What we need here is the stand for a 9.5 kg mains transformer in a rack-mounted pump controller, 400 a year. It also serves as the lower clamp of the transformer's core.

The core lies flat, 150 mm across the case and 125 fore and aft. Four upright M6 bolts clamp it, on 125 x 100 mm about its centre, in insulating bushes of 7.7 mm outside diameter; bolts and steelwork must not touch. The bobbin, 99.4 x 74.4 mm in plan, hangs 24.7 mm below the core's underside. Above that underside, core and coil reach 85.5 mm.

Deck to lid is 115.5 mm. The deck has M5 nuts on 168 x 80 mm about the same centre, reached only from above with the transformer in place. Sideways, stay within 93 mm of centre.

People drag the unit out by its front with up to 210 N. On 21 kg that is 10 m/s², so the transformer pushes fore and aft with 95 N. Dry air, somewhat above 40 °C.

Height is the tight dimension. Lid and coil allow 115.5 − 85.5 = 30 mm under the core, and the bobbin needs 24.7 mm. I make the bracket 26 mm high, which leaves 1.3 mm under the bobbin and 4 mm below the lid.

It is a hat section in 2 mm galvanised steel, laser cut and folded. The top is 150 mm wide like the core, so the outer limbs stand right over the legs. A 101 x 76 mm opening lets the bobbin through with 0.8 mm all round and leaves at least 20 mm of flat rim for clamping.

The legs run fore and aft, 125 mm long, so a drag loads them in their own plane. With the core's middle 56 mm above the deck, 95 N gives 5.3 Nm, or 67 N of lift shared by two screws 80 mm from the others.

The feet turn outward to 182 mm overall. This puts the M5 screws beside the core, where a driver reaches them from above. The bolt holes are 8 mm, to fit the insulating bushes.

The model, in FreeCAD:

```python
"""Transformer bracket."""

import FreeCAD as App
import Part
from FreeCAD import Vector

MAIN = (50, 60, 8)
MAIN_FOOT = (2, 150, 26, 182)
MAIN_FIXINGS = (168, 80)
CLEAR = {2.5: 2.9, 3: 3.4, 4: 4.5, 5: 5.5, 6: 6.6}


def corners(dx, dy):
    return [(s * dx / 2, t * dy / 2) for s in (-1, 1) for t in (-1, 1)]


def core_holes(core):
    return corners(2.5 * core[0], 2 * core[0])


MAIN_HOLES = corners(*MAIN_FIXINGS)


def bend_edges(shape, width, levels):
    """The edges along y at the given heights, without those at the ends of the sheet."""
    return [
        e for e in shape.Edges
        if e.BoundBox.YLength > 1
        and e.BoundBox.XLength < 0.01
        and e.BoundBox.ZLength < 0.01
        and abs(e.CenterOfMass.x) < width / 2 - 0.01
        and any(abs(e.CenterOfMass.z - z) < 0.01 for z in levels)
    ]


def hat(t, span, height, width, depth):
    """A sheet bent at an inner radius of one thickness."""
    half = [
        (span / 2 - t, height - t),
        (span / 2 - t, 0),
        (width / 2, 0),
        (width / 2, t),
        (span / 2, t),
        (span / 2, height),
    ]
    outline = half + [(-x, z) for x, z in reversed(half)]
    points = [Vector(x, -depth / 2, z) for x, z in outline]
    profile = Part.Face(Part.makePolygon(points + points[:1]))
    sheet = profile.extrude(Vector(0, depth, 0))
    sheet = sheet.makeFillet(2 * t, bend_edges(sheet, width, (0, height)))
    return sheet.makeFillet(t, bend_edges(sheet, width, (t, height - t)))


def frame_openings(core):
    a, _, hole = core
    length, width = 2 * a + 1, 1.5 * a + 1
    window = Part.makeBox(length, width, a, Vector(-length / 2, -width / 2, 0))
    window = window.makeFillet(1, [e for e in window.Edges if e.BoundBox.ZLength > 1])
    return [window] + [
        Part.makeCylinder(hole / 2, a, Vector(x, y, 0)) for x, y in core_holes(core)
    ]


core = MAIN
section = MAIN_FOOT
fixings = MAIN_HOLES
screw = 5

foot = hat(*section, 2.5 * core[0])
foot = foot.cut(frame_openings(core))
foot = foot.cut([
    Part.makeCylinder(CLEAR[screw] / 2, section[2], Vector(x, y, -1)) for x, y in fixings
])

result = foot
Part.show(result)
```
